- Passes the motor's motion on to the second stage of a micro RC servo.
- Heights from the lower rest face, in mm.
- Turns on a fixed steel pin of 0.40 diameter; an upper stop face lies at 1.66.
- Driven by a pinion 1.80 away: 8 teeth, module 0.12, profile shift +0.3, teeth free from 0.73 to 1.83. Below 0.73 it has a hub of 1.4 diameter.
- Drives a wheel 2.88 away: 39 teeth, module 0.12, shift −0.3, from 0.03 to 0.73.
- Pressure angle 25° throughout; both mates are acetal.
- A wall stands 1.60 from the pin's axis.
- 16,400 rpm, 0.13 mN·m, greased; centres may close slightly in dry air.
- Yearly need: 200,000.

The driver's teeth are up and the driven wheel is down, so this gear stands on its pinion with its wheel on top.

The centre distances fix the counts: 22 teeth for the wheel and 9 for the pinion. The wheel is 2.83 mm across and clears the wall by about 0.19 mm. Its face is 0.7 mm, plenty for 0.13 mN·m.

Acetal is moulded in one piece, so wheel and pinion can't slip on each other. The bore is 0.41 mm, 0.01 mm over the pin, which leaves 0.21 mm under the pinion's roots. At 1.6 mm tall the gear floats by 0.06 mm between its two faces. Teeth are thinned for backlash, so that closing centres don't jam them.

The pinion's end is bevelled by 0.12 mm, because the gears slide into mesh endways. Three pin gates sit in dimples 0.15 mm deep in the wheel's flat face, so their stubs don't rub.

CAD program (FreeCAD, mm):

```python
"""First gear, drawn upside down: z = 0 is the wheel's flat face, on top in the servo; the pinion's end at z = 1.6 stands on the lower rest face."""

import math
import FreeCAD as App
import Part
from FreeCAD import Vector

RUN_PLAY = 0.01
Z_DECK = 12.1
MESHES = [(0.12, 8, 22, 0.7, 0.015), (0.12, 9, 39, 0.7, 0.02), (0.15, 9, 31, 0.8, 0.02), (0.15, 11, 29, 1.3, 0.015), (0.2, 8, 22, 2.7, 0.02)]
PRESSURE_ANGLE = 25
SHIFT, PINION_ADDENDUM, WHEEL_ADDENDUM, TIP_CLEARANCE = 0.3, 1.2, 0.8, 0.2  # in modules; addenda include the shift
TIER_GAP = 0.2
TOOTH_LEAD_IN, BORE_LEAD_IN = 0.12, 0.1
GATES, GATE_SINK = 3, 0.15  # pin gates in a ring, sunk in the flat face of each compound gear
GATE_DIMPLES = [(0.7, 0.45), (1.4, 0.7), (1.4, 0.7), (1.3, 0.7)]  # ring's radius, dimple's diameter
FACES = [mesh[3] for mesh in MESHES]
Z_TIERS = [Z_DECK + TIER_GAP * k + sum(FACES[1:k]) for k in range(1, len(MESHES))]
Z_WHEEL = [Z_TIERS[1], *Z_TIERS]  # the first gear stands on its pinion, its wheel level with the third
Z_WHEEL_TOP = [z + face for z, face in zip(Z_WHEEL, FACES)]
PIN_A_D = 0.4


def polar(r, degrees):
    return Vector(r * math.cos(math.radians(degrees)), r * math.sin(math.radians(degrees)), 0)


def toothing(module, teeth, shift, addendum, dedendum, backlash):
    """Involute spur teeth with fully rounded roots, the first one on +X."""
    alpha = math.radians(PRESSURE_ANGLE)
    pitch_r = module * teeth / 2
    base_r, tip_r, root_r = pitch_r * math.cos(alpha), pitch_r + module * addendum, pitch_r - module * dedendum

    def roll(r):
        return math.acos(min(base_r / r, 1))

    def half_angle(r):
        return (math.pi / 2 + 2 * shift * math.tan(alpha) - backlash / module / 2) / teeth + math.tan(alpha) - alpha - math.tan(roll(r)) + roll(r)

    def flank(r, side, turn=0.0):
        return polar(r, turn + side * math.degrees(half_angle(r)))

    # The root's round touches both flanks at their foot
    foot_r = root_r
    for _ in range(10):
        gap = math.pi / teeth - half_angle(foot_r)
        foot_r = root_r / (math.cos(gap) - math.sin(gap) * math.tan(math.pi / 4 - (gap + roll(foot_r)) / 2))
    start_r, pitch = max(base_r, foot_r), 360 / teeth
    radii = [start_r + (tip_r - start_r) * (k / 4) ** 1.5 for k in range(5)]
    tooth = [Part.Arc(*[flank(r, -1) for r in radii[k:k + 3]]) for k in (0, 2)]
    tooth += [Part.LineSegment(flank(tip_r, -1), flank(tip_r, 1))]
    tooth += [Part.Arc(*[flank(r, 1) for r in radii[k:k + 3]]) for k in (2, 0)]
    if foot_r < base_r:
        tooth = [Part.LineSegment(flank(foot_r, -1), flank(base_r, -1))] + tooth + [Part.LineSegment(flank(base_r, 1), flank(foot_r, 1))]
    tooth += [Part.Arc(flank(foot_r, 1), polar(root_r, pitch / 2), flank(foot_r, -1, pitch))]
    edges = [curve.toShape() for curve in tooth]
    return Part.Face(Part.Wire([edge.rotated(Vector(0, 0, 0), Vector(0, 0, 1), k * pitch) for k in range(teeth) for edge in edges]))


def pinion_teeth(mesh):
    module, teeth, _, _, backlash = MESHES[mesh]
    return toothing(module, teeth, SHIFT, PINION_ADDENDUM, WHEEL_ADDENDUM + TIP_CLEARANCE, backlash)


def wheel_teeth(mesh):
    module, _, teeth, _, backlash = MESHES[mesh]
    return toothing(module, teeth, -SHIFT, WHEEL_ADDENDUM, PINION_ADDENDUM + TIP_CLEARANCE, backlash)


def tooth_ends(mesh, z):
    """What is bevelled off a pinion's end: its wheel slides into mesh over it, and the land that stays is a thrust face."""
    module, teeth = MESHES[mesh][:2]
    land_r, outer_r = module * (teeth / 2 - WHEEL_ADDENDUM), module * (teeth / 2 + PINION_ADDENDUM + TIP_CLEARANCE)
    land = Vector(land_r, 0, z)
    profile = Part.makePolygon([land, Vector(outer_r, 0, z - TOOTH_LEAD_IN), Vector(outer_r, 0, z), land])
    return Part.Face(profile).revolve(Vector(0, 0, 0), Vector(0, 0, 1), 360)


def gate_dimples(mesh):
    """Dimples in a wheel's flat face, in which the gates break off below the running face."""
    ring_r, d = GATE_DIMPLES[mesh]
    return [Part.makeCone(d / 2, d / 2 - GATE_SINK / 3, GATE_SINK, polar(ring_r, k * 360 / GATES)) for k in range(GATES)]


mesh = 0
axle_d = PIN_A_D
height = Z_WHEEL_TOP[0] - Z_WHEEL[1]

r = (axle_d + RUN_PLAY) / 2
wheel = wheel_teeth(mesh).extrude(Vector(0, 0, FACES[mesh]))
pinion = pinion_teeth(mesh + 1).extrude(Vector(0, 0, height))
pinion = pinion.cut(tooth_ends(mesh + 1, height))
gear = wheel.fuse(pinion).removeSplitter()
gear = gear.cut(Part.makeCylinder(r, height + 2, Vector(0, 0, -1)))
gear = gear.cut(Part.makeCone(r + BORE_LEAD_IN, r, BORE_LEAD_IN))
gear = gear.cut(Part.makeCone(r + BORE_LEAD_IN, r, BORE_LEAD_IN, Vector(0, 0, height), Vector(0, 0, -1)))
for dimple in gate_dimples(mesh):
    gear = gear.cut(dimple)

result = gear
Part.show(result)
```
